- What it does: closes the outer end of a prosthetic elbow's axis and covers the turning belt pulley there.
- Coordinates: z along the elbow axis from the joint's mid-plane, x along the forearm.
- Pulley: 21.9 mm across, z 25.9 to 31.5; its belt leaves at -8°, in a band from 11 mm below to 9 mm above that line.
- Frame plate: z 22.5 to 25.5, with a round end of 12.2 mm radius; its arm, 23 mm wide, leaves at -35°.
- Ball shield round the cap: 27.2 mm hole, to which the cap is bonded.
- Forearm cover: begins at x = 12.
- Cap, plate, shield and cover all move together.
- It is touched, knocked on tables and splashed.
- Quantity: 60 a year.

The shield's hole gives the outside, 27 mm. The pulley gives the inside: a 23 mm bore leaves 0.55 mm beside its flange, and the 1.4 mm face starts 0.6 mm above it. That puts the outer face at z = 33.5, with a 1.5 mm radius on the rim so that cloth slides over it.

The cap has to find its own height before the glue sets. Below z = 25.5 its skirt widens to 24.6 mm and slips over the plate's round end, and the step rests on the plate's face.

Openings in the skirt let the plate's arm and the belt out, and the side is cut flat at x = 11.8, 0.2 mm short of the forearm's cover.

Laser-sintered PA12 forms skirt, step and openings without a mould. Paint gives the colour.

The model, in CadQuery:

```python
"""Outer axle cap."""

import math
import cadquery as cq

BOND = 0.1
CAP_R = 13.5
CAP_FACE = 33.5
FRAME_IN = 22.5
FRAME_OUT = 25.5
ARM_R = 11.5
ARM_END_R = 12.2
ARM_SLOPE = -35
BELT_SLOPE = -8
SEAM = 0.2
SHELL_START = 12


def polar(r, angle):
    return r * math.cos(math.radians(angle)), r * math.sin(math.radians(angle))


def oblong(x0, x1, y0, y1, start, end, slope=0):
    """A block between two heights, turned about z by slope."""
    return (
        cq.Workplane("XY")
        .box(x1 - x0, y1 - y0, end - start, centered=False)
        .translate((x0, y0, start))
        .rotate((0, 0, 0), (0, 0, 1), slope)
    )


side = 1

part = (
    cq.Workplane("XZ")
    .polyline([
        (ARM_END_R + BOND, FRAME_OUT),
        (ARM_END_R + BOND, FRAME_IN),
        (CAP_R, FRAME_IN),
        (CAP_R, CAP_FACE),
        (0, CAP_FACE),
        (0, CAP_FACE - 1.4),
        (ARM_R, CAP_FACE - 1.4),
        (ARM_R, FRAME_OUT),
    ])
    .close()
    .revolve(360, (0, 0, 0), (0, 1, 0))
    .faces(">Z").edges().fillet(1.5)
    .cut(oblong(SHELL_START - SEAM, 20, -20, 20, 20, 40))
    .cut(oblong(0, 20, -ARM_R - 3, ARM_END_R + BOND, 20, FRAME_OUT, ARM_SLOPE))  # the frame's arm
    .cut(oblong(0, 20, -11.4, 9.5, 20, CAP_FACE - 1.4, BELT_SLOPE))  # the belt
)
if side < 0:  # not cut here: side = -1 gives the cap for the axis's other end, where a cable enters
    cable = (
        cq.Workplane("XY", origin=(0, 0, FRAME_OUT))
        .polyline([(0, 0), polar(25, 112), polar(40, 185), polar(25, 265)])
        .close()
        .extrude(CAP_FACE - 2.8 - FRAME_OUT)
    )
    part = part.cut(cable).mirror("XY")

result = part
```
